The roll arch of a camera gimbal is two plates with a toothed rack between them. Eight of these posts hold the plates apart and carry the rack.
- Plates: 26 mm apart, each fixed to the post's end by an M3 screw that enters 8 mm.
- Rack: 8 mm wide, to run midway between the plates, with a 5.5 mm hole for each post.
- The rack must not shift sideways, and nothing else holds it.
- Posts may be put in from either side.
- The drive pushes on the rack with up to 62 N, across the posts.
- 2,400 a year.

One turned shape can both space the plates and centre the rack. The post is 26 mm long in aluminium 6061-T6: a 7 mm body for the first 9 mm, then a 5.45 mm shank that passes through the rack's hole with 0.05 mm of play.

The shoulder between them lies 4 mm from the middle, exactly at the side of an 8 mm rack. A single shoulder stops the rack one way only. Putting the posts in from alternate sides gives it a stop both ways, without collars or glue.

Both ends are tapped M3, 9 mm deep. If one post took the whole 62 N, its shank would see about 25 MPa, with 1.2 mm of wall round the thread.

CAD program (FreeCAD, mm):

```python
"""Rack post. Parts the arch plates and carries the rack; the posts go in from alternate sides, so that their shoulders centre it."""

import FreeCAD as App
import Part
from FreeCAD import Vector

M3 = 3
M3_CORE = 2.5
SPACER_TAP = 9
TAP_RUN_OUT = 1.5
ARCH_GAP = 26
RACK_W = 8
RACK_HOLE = 5.5
RACK_POST_D = 7
RACK_PLAY = 0.05
RACK_SHANK = (RACK_HOLE - RACK_PLAY, (ARCH_GAP + RACK_W) / 2)


def turned(profile):
    """A half section (radius, z) to revolve about z."""
    points = [Vector(r, 0, z) for r, z in profile]
    return Part.Face(Part.makePolygon(points + points[:1]))


def tapped(depth):
    """The room of a blind M3 hole, down from z = 0."""
    thread = Part.makeCylinder(M3 / 2, depth, Vector(0, 0, -depth))
    core_depth = depth + TAP_RUN_OUT
    core = Part.makeCylinder(M3_CORE / 2, core_depth, Vector(0, 0, -core_depth))
    return thread.fuse(core).removeSplitter()


d = RACK_POST_D
length = ARCH_GAP
r, shoulder = RACK_SHANK[0] / 2, length / 2 - RACK_SHANK[1]

bar = turned([
    (0, -length / 2),
    (d / 2 - 0.3, -length / 2),
    (d / 2, -length / 2 + 0.3),
    (d / 2, shoulder),
    (r, shoulder),
    (r, length / 2 - 0.3),
    (r - 0.3, length / 2),
    (0, length / 2),
]).revolve(Vector(0, 0, 0), Vector(0, 0, 1), 360)

hole = tapped(SPACER_TAP)
top = hole.translated(Vector(0, 0, length / 2))
bottom = top.rotated(Vector(0, 0, 0), Vector(1, 0, 0), 180)

result = bar.cut(top).cut(bottom).removeSplitter()
Part.show(result)
```
